We need a seat for the flat servo that moves a drone's right elevon. It is bonded inside the wing, and the servo must come out from below.

Take x outboard from the centreline, y aft from the spinner's tip, z up from the chord plane, in mm. The lower skin has an opening from x 188 to 244 and y 252 to 310, with 4 mm corners. The outer faces of the 1 mm skins lie at z 17 and −11 at its front, 10 and −9 at its rear.

The servo's body fills x 202.5 to 234.5, y 266 to 296, z −7.7 to 2.4. Its two lugs, with their upper faces at z −1.65, take 2.2 mm tapping screws from below at (217, 262) and (217, 300). It pushes a rod with up to 46 N. Its lead arrives from inboard at y 270, z 7, and ends in an in-line socket glued to the seat's inboard wall. With its plug, this fills x 191 to 195.6, y 266 to 274, z −5.5 to 2.5.

A flush cover takes M2 screws at (194, 257.7), (238.3, 257.7) and (207.6, 304.3). Round each screw it has a 6.6 mm boss that ends 2.8 mm inside the wing's outer face. Build rate: 100 a year.

The seat must fit two curved skins and hold five screws at set heights, so sintered PA12 suits it: the curves cost nothing extra and there is no tool to pay for.

A flange 1.2 mm thick lies inside the lower skin. It reaches 4 mm past the opening for glue and 3 mm into it as a ledge for the cover. From its inner edge a 1.2 mm wall rises to the upper skin, so the rod's 46 N goes into both skins and not into one thin sheet.

The servo hangs on two 6 mm posts with 1.7 mm pilot holes, each tied to the nearest wall by a 3 mm web. They start at z −1.65, where the lugs' upper faces lie. Three more posts take heat-set M2 inserts, since the cover will be opened often. The inboard wall has a slot for the lead at y 265 to 275, and three 10 mm holes lighten the outboard wall.

CAD program (FreeCAD, mm):

```python
"""Right servo frame, mirrored from the left one: outboard is -x in the result."""

import math
import FreeCAD as App
import Part
from FreeCAD import Vector

SPAN = 810
FIN_T = 2
HALF = SPAN / 2 - FIN_T
APEX, SWEEP = 51, 0.32                          # leading edge: y on the centreline, and its run aft for each mm of span
HINGE_Y, HINGE_TOP, HINGE_LOW = 376, 2, -7.3
HINGE_Z, HINGE_R = (HINGE_TOP + HINGE_LOW) / 2, (HINGE_TOP - HINGE_LOW) / 2
CROWN = (58, 32)                                # fullness of the upper surface at root and tip
BELLY = (46, 24)                                # fullness of the lower surface at root and tip
SKIN = 1.0
GLUE = 0.08
WALL = 1.2
LEAD_IN = 0.3
INSIDE, LEDGE = SKIN + GLUE, 2.3                # depths under the surface of what is bonded in, and of its inner face
GUARD_X = (43, 365)
LINK_X = 199
SERVO_Y = 288
SERVO_LUGS = [(18, -26), (18, 12)]
SERVO_BAY, SERVO_PLUG = (188, 244, 252, 310), (193.3, 270, 2.5)
SERVO_COVER_SCREWS = [(194, 257.7), (238.3, 257.7), (207.6, 304.3)]
X = Vector(1, 0, 0)
Z = Vector(0, 0, 1)


def polar(r, degrees):
    return r * math.cos(math.radians(degrees)), r * math.sin(math.radians(degrees))


def block(x0, x1, y0, y1, z0, z1):
    corner = Vector(min(x0, x1), min(y0, y1), min(z0, z1))
    return Part.makeBox(abs(x1 - x0), abs(y1 - y0), abs(z1 - z0), corner)


def oblong(x0, x1, y0, y1, radius, z0=-60, z1=60):
    """An upright prism with rounded corners."""
    box = block(x0, x1, y0, y1, z0, z1)
    return box.makeFillet(radius, [e for e in box.Edges if e.BoundBox.ZLength > 1])


def rod(start, along, d, length):
    return Part.makeCylinder(d / 2, length, start, along)


def bore(start, along, d, length):
    """A hole with a lead-in at its mouth."""
    mouth = Part.makeCone(d / 2 + LEAD_IN, d / 2 - LEAD_IN, 2 * LEAD_IN, start, along)
    return rod(start, along, d, length).fuse(mouth)


def lead(x):
    return APEX + SWEEP * abs(x)


def contour(x, u, side, inset=0):
    """A point of the reflexed section, upper (side 1) or lower (-1); u squared is its share of the way from nose to hinge."""
    root, tip = CROWN if side > 0 else BELLY
    depth, nose = root + (tip - root) * abs(x) / HALF, lead(x)

    def point(u):
        s = u * u
        camber = 1 + 0.8 * s - 1.3 * s * s if side > 0 else 1 - 0.75 * s
        half = side * (depth * u * (1 - s) * camber + HINGE_R * s)
        return Vector(x, nose + (HINGE_Y - nose) * s, HINGE_Z * s + half)

    way = (point(u + 1e-4) - point(u - 1e-4)).normalize()
    return point(u) + Vector(0, way.z, -way.y) * (side * inset)


def surface(x, y, side):
    """Height of the upper or lower surface."""
    low, high = 0.02, 1.05
    for _ in range(30):
        u = (low + high) / 2
        low, high = (u, high) if contour(x, u, side).y < y else (low, u)
    return contour(x, u, side).z


def curve(x, side, inset, start=0.12):
    steps = [start + (1 - start) * k / 14 for k in range(15)]
    spline = Part.BSplineCurve()
    spline.interpolate(Points=[contour(x, u, side, inset) for u in steps], Parameters=steps)
    return spline.toShape()


def closed(first, second):
    """Two curves from nose to tail, joined at the nose and at the tail."""
    nose1, tail1 = first.Vertexes[0].Point, first.Vertexes[-1].Point
    nose2, tail2 = second.Vertexes[0].Point, second.Vertexes[-1].Point
    return Part.Wire([first, Part.makeLine(tail1, tail2), second, Part.makeLine(nose2, nose1)])


def section(x, inset):
    return closed(curve(x, 1, inset), curve(x, -1, inset))


STATIONS = (-GUARD_X[1] - 1, 0, GUARD_X[1] + 1)


def wing(inset):
    return Part.makeLoft([section(x, inset) for x in STATIONS], True, True)


def beyond(inset, side):
    """All that lies further in than that layer of one surface."""
    def outline(x):
        edge = curve(x, side, inset)
        nose, tail = (Vector(x, v.Point.y, -side * 50) for v in (edge.Vertexes[0], edge.Vertexes[-1]))
        return closed(edge, Part.makeLine(nose, tail))
    return Part.makeLoft([outline(x) for x in STATIONS], True, True)


def well(rim, opening, wall, side):
    """A flange inside one skin, and a wall round its opening that reaches the other skin."""
    part = wing(INSIDE).common(rim).cut(opening)
    return part.cut(beyond(LEDGE, side).cut(wall))


def head_level(x, y, side):
    return side * min(side * surface(x + dx, y + dy, side) for dx, dy in (polar(2.3, a) for a in range(0, 360, 90)))


def seat_level(x, y, side):
    return head_level(x, y, side) - side * 2.8


def screw_posts(part, spots, side):
    inner = beyond(INSIDE + 0.3, side)
    out = Z * side
    for x, y in spots:
        seat = Vector(x, y, seat_level(x, y, side))
        post = inner.common(rod(seat - out * 5, out, 9.4, 14))
        part = part.fuse(post).removeSplitter()
        part = part.cut(rod(seat, out, 7.2, 10))
        part = part.cut(bore(seat, out * -1, 3, 5.5))                         # M2 heat-set insert
    return part


SERVO_SCREWS = [(LINK_X + dx, SERVO_Y + dy) for dx, dy in SERVO_LUGS]


def make_left_servo_frame():
    x0, x1, y0, y1 = SERVO_BAY
    rim = oblong(x0 - 4, x1 + 4, y0 - 4, y1 + 4, 6)
    opening = oblong(x0 + 3, x1 - 3, y0 + 3, y1 - 3, 3)
    wall = oblong(x0 + 3 - WALL, x1 - 3 + WALL, y0 + 3 - WALL, y1 - 3 + WALL, 3 + WALL)
    part = well(rim, opening, wall, -1)
    for (x, y), wall_y in zip(SERVO_SCREWS, (y0 + 2.5, y1 - 2.5)):
        foot = Vector(x, y, HINGE_Z + 1)
        part = part.fuse(rod(foot, Z, 6, 7))
        part = part.fuse(block(x - 1.5, x + 1.5, y, wall_y, HINGE_Z + 1, HINGE_Z + 8)).removeSplitter()
        part = part.cut(rod(foot, Z, 1.7, 7))
    part = screw_posts(part, SERVO_COVER_SCREWS, -1)
    for y in range(y0 + 16, y1 - 10, 15):
        part = part.cut(rod(Vector(x1 - 3.5, y, 2), X, 10, 2.5))
    part = part.cut(block(x0 + 1, x0 + 4, SERVO_PLUG[1] - 5, SERVO_PLUG[1] + 5, SERVO_PLUG[2] + 1, SERVO_PLUG[2] + 7))
    return part.removeSplitter()


part = make_left_servo_frame()

result = part.mirror(Vector(0, 0, 0), X)
Part.show(result)
```
